- Purpose: anchor the door clamp of a vacuum oven behind the thin front sheet of its cabinet.
- The front sheet is 1.5 mm steel. Beside the door recess, which is 372 mm high, only a strip from 186 to 225 mm right of the centreline remains.
- The clamp's clevis sits in front of the sheet on two M5 screws, 197.5 and 212.5 mm from the centreline at the height of the recess's middle. A third M5 screw, for a wear plate, is at 205 mm and 25 mm higher. All three reach 7 mm behind the sheet.
- The clamp bolt pulls forward with up to 1.2 kN, 202 mm from the centreline.
- The rear of the screws cannot be reached once the oven is built.
- Free room behind the sheet: from 188 to 222 mm from the centreline, 18 mm deep. One cabinet screw cuts into it, 37 mm below the recess's middle: it comes in from the right to 215.5 mm from the centreline and leaves 8.9 mm behind the sheet.
- Yearly need: 400. Dry indoor air.

A 1.5 mm sheet would hold fewer than two turns of an M5 thread, and nobody can hold a nut behind it. I therefore put a tapped bar there: S235 flat, 25 x 8 mm, sawn to 360 mm, tapped, then welded in and painted with the cabinet.

- The bolt's line lies 3 mm to one side of the middle of the clevis screws, so the nearer one takes 1,200 x 10.5 / 15 = 840 N. On its 14.2 mm² that is 59 MPa.
- The screws engage 7 mm, almost nine turns, and their tips stay inside the 8 mm bar.
- The pull draws the bar against the back of the sheet. At 360 mm it backs nearly the whole 372 mm strip and spreads the force along it.
- The 25 mm width takes both clevis screws and leaves 4.5 mm to the recess's flange.
- The 8 mm thickness leaves 0.9 mm to the cabinet screw that crosses behind the bar's outer edge, so the bar can't be made thicker there.

CAD program (CadQuery, mm):

```python
"""Clevis backing. Origin on the sheet's back, 205 mm right of the oven's centreline, at the height of the recess's middle; y is up, z forward."""

import cadquery as cq

M5 = (5, 0.8)
BACKING = (25, 8, 360)
CLEVIS_SCREWS = (-7.5, 7.5)
STRIKE_SCREW = 25

CLEVIS_HOLES = [(x, 0) for x in CLEVIS_SCREWS] + [(0, STRIKE_SCREW)]

result = (
    cq.Workplane("XY")
    .box(BACKING[0], BACKING[2], BACKING[1], centered=(True, True, False))
    .translate((0, 0, -BACKING[1]))
    .faces(">Z")
    .workplane(origin=(0, 0, 0))
    .pushPoints(CLEVIS_HOLES)
    .hole(M5[0])
)
```
